- Keeps a drone's two folded propeller blades still on their arm during transport. It comes off before every flight, by hand and without tools.
- Datum: the arm tube's axis; y across, z up.
- Tube: 35 mm diameter, painted or anodised surfaces that must not be scratched.
- A 6 mm hose runs along the tube at y = -19.5, z = -8, and must not be pinched.
- The blades lie next to each other, their edges overlapping a little, between y = -28.5 and 60, z = 88 and 102, with thin edges.
- It is pulled off toward +y.
- Load: the blades' weight and road shocks, with the arm level or hanging straight down.
- Wet, muddy, 0 to 40 °C.
- 1,200 a year.

It has to grip, give way and spring back without marking tube or blades, so I make it from firm foam, pressed in a shut mould. One piece does the whole job.

The block is 20 mm thick along the arm. Its tube hole is 32.5 mm, 2.5 mm under the tube, and that squeeze stops it from sliding down a hanging arm. The hole opens toward -y through a 26 mm mouth, which springs over the tube when the holder is pulled off toward +y. The mouth flares outward to guide it on, and the hose passes through it freely.

Above is a slot of 90 x 22 mm, from y = -28 to 62 and z = 83 to 105, which takes both blades with a little room above, below and at the +y end. At the -y end the outermost edge can press 0.5 mm into the foam wall, which is 8 mm thick and gives way. A 3 mm slit joins it to the same side as the mouth, so the foam parts there and lets the blades out in the same pull.

The part in build123d (millimetres):

```python
"""Blade holder. Here x is the brief's y (across), y is its z (up), and the arm runs along z."""

from build123d import *

TUBE_D = 35
HOLDER_T = 20
HOLDER_Y = (-36, 70)
HOLDER_Z = (-55, 115)
HOLDER_SLOT = (-28, 62, 83, 105)
HOLDER_MOUTH, HOLDER_GRIP, HOLDER_SLIT = 26, 2.5, 3


def both_sides(half):
    """A closed outline from its half on the +y side."""
    return [*half, *[(x, -y, *rest) for x, y, *rest in reversed(half) if y]]


def outline(corners, radius=0, plane=Plane.XY):
    with BuildSketch(plane) as sketch:
        with BuildLine():
            Polyline(*corners, close=True)
        make_face()
        if radius:
            fillet(sketch.vertices(), radius)
    return sketch.sketch


def holder_section():
    """Across the arm, which passes through the origin; the foam opens at the slit to let the blades out."""
    (y0, y1), (z0, z1), (s0, s1, s2, s3), mouth = HOLDER_Y, HOLDER_Z, HOLDER_SLOT, HOLDER_MOUTH / 2
    with BuildSketch() as section:
        add(outline([(y0, z1), (y0, z0 + 14), (y0 + 14, z0), (y1, z0), (y1, z1)], 12))
        add(outline([(s0, s2), (s1, s2), (s1, s3), (s0, s3)], 6), mode=Mode.SUBTRACT)
        Circle((TUBE_D - HOLDER_GRIP) / 2, mode=Mode.SUBTRACT)
        add(outline(both_sides([(0, mouth), (-18, mouth), (y0 - 1, mouth + 12)])), mode=Mode.SUBTRACT)
        with Locations((y0, (s2 + s3) / 2)):
            Rectangle(2 * (s0 - y0 + 2), HOLDER_SLIT, mode=Mode.SUBTRACT)
    return section.sketch


with BuildPart() as holder:
    extrude(holder_section(), HOLDER_T / 2, both=True)

result = holder.part
```
